Your part carries the tread of a pallet truck's drive wheel and is replaced with it. Stations run from the tread's middle plane, minus toward the motor.

It slides over a 130 mm motor, whose terminal housing stands 17 mm out and is unscrewed first, from the minus side onto a hub with two lands: Ø173.9 from −17 to −9, behind a taper that starts at Ø171.9 on the end face, and Ø176.9 from 32 to 39. The hub's end face at −27 has eight M6 threads on Ø162, 13.5 deep. At 39 the hub widens to Ø184. A polyurethane tread, 76 wide and 210 outside, is poured round your part and must be at least 12 mm thick.

The wheel carries 6,250 N, and a skid puts 394 N m through it. After years on wet floors it will have rusted to the hub, and a fitter reaches it only from the motor's side. Nothing may stand out past the tread's side. We need 40,000 a year.

Fitters and rust decide much of this part. Its 135 mm eye passes the motor with 2.5 mm all round. The bores are stepped, 174 and 177 mm, so it grips only over the last stretch, and four M6 jacking holes push it off against the hub's face.

The body is a sand-cast ductile iron ring, 185 outside and 76 wide, with a flange 11 mm thick at the screws. Their heads sink 6.5 mm and stay below the face. Friction carries the torque: 394 / 0.081 = 4.9 kN is needed, and eight M6 at about 9 kN each give 10.8 kN at a friction of 0.15.

The outside leaves 12.5 mm for the tread. Six grooves, 3 wide and 0.8 deep, key it against sliding sideways. The wall is 4 mm over the larger bore and 3.2 under a groove. The part is turned all over, since both bores and the outside must run true.

CAD program (CadQuery, mm):

```python
"""Rim."""

import math
import cadquery as cq

TYRE_W = 76
RIM_D, RIM_EYE = 185, 135
RIM_BORES, RIM_STEP_Z, RIM_RECESS = (174, 177), -8, (149, 6)
BOND_GROOVE, BOND_GROOVES_Z = (3, 0.8), range(-30, 31, 12)  # key the tread to the rim
WHEEL_PCD = 162
WHEEL_SCREWS = 8
WHEEL_SINK_D, WHEEL_SINK = 11.5, 6.5
JACK_PCD, JACK_ANGLES = 160, (60, 120, 240, 300)
SLEEVE_Z = -27
THREADS = {3: (0.5, 3.4), 4: (0.7, 4.5), 5: (0.8, 5.5), 6: (1, 6.6), 8: (1.25, 9)}
WHEEL_TAP = (6, 13.5, 16.5)


def polar(radius, angle, x=0):
    return (x + radius * math.cos(math.radians(angle)), radius * math.sin(math.radians(angle)))


def clear(size):
    return THREADS[size][1]


WHEEL_HOLES = [polar(WHEEL_PCD / 2, 360 / WHEEL_SCREWS * k) for k in range(WHEEL_SCREWS)]
JACK_HOLES = [polar(JACK_PCD / 2, a) for a in JACK_ANGLES]


def lead_in(body, size):
    """A 45 degree chamfer at the mouths of the smallest holes in the face."""
    return body.faces("<Z").edges(cq.selectors.RadiusNthSelector(0)).chamfer(size)


def turned(points):
    """Revolves an outline of (diameter, z) about Z."""
    outline = [(d / 2, z) for d, z in points]
    return cq.Workplane("XZ").polyline(outline).close().revolve(360, (0, 0, 0), (0, 1, 0))


def bond_grooves():
    width, depth = BOND_GROOVE
    return (
        cq.Workplane("XZ")
        .pushPoints([(RIM_D / 2 - depth / 2, z) for z in BOND_GROOVES_Z])
        .rect(depth, width)
        .revolve(360, (0, 0, 0), (0, 1, 0))
    )


def rim_inside():
    """(diameter, z) from the open end to the eye: two seats, the face that the screws draw up, and a recess."""
    (small, large), back, recess = RIM_BORES, TYRE_W / 2, SLEEVE_Z - RIM_RECESS[1]
    return [(large + 2, back), (large, back - 1), (large, RIM_STEP_Z + 2.5), (small, RIM_STEP_Z), (small, SLEEVE_Z),
            (RIM_RECESS[0], SLEEVE_Z), (RIM_RECESS[0] - 4, recess), (RIM_EYE, recess)]


face, back = -TYRE_W / 2, TYRE_W / 2
rim = turned([(RIM_EYE + 3, face), (RIM_D, face), (RIM_D, back), *rim_inside(), (RIM_EYE, face + 1.5)])
rim = rim.cut(bond_grooves())
rim = (
    rim.faces("<Z").workplane(origin=(0, 0, face))
    .pushPoints(WHEEL_HOLES)
    .cboreHole(clear(WHEEL_TAP[0]), WHEEL_SINK_D, WHEEL_SINK)
)
rim = lead_in(rim, 0.5)
rim = (
    rim.faces("<Z").workplane(origin=(0, 0, face))
    .pushPoints(JACK_HOLES)
    .hole(WHEEL_TAP[0])
)
rim = lead_in(rim, 0.3)

result = rim
```
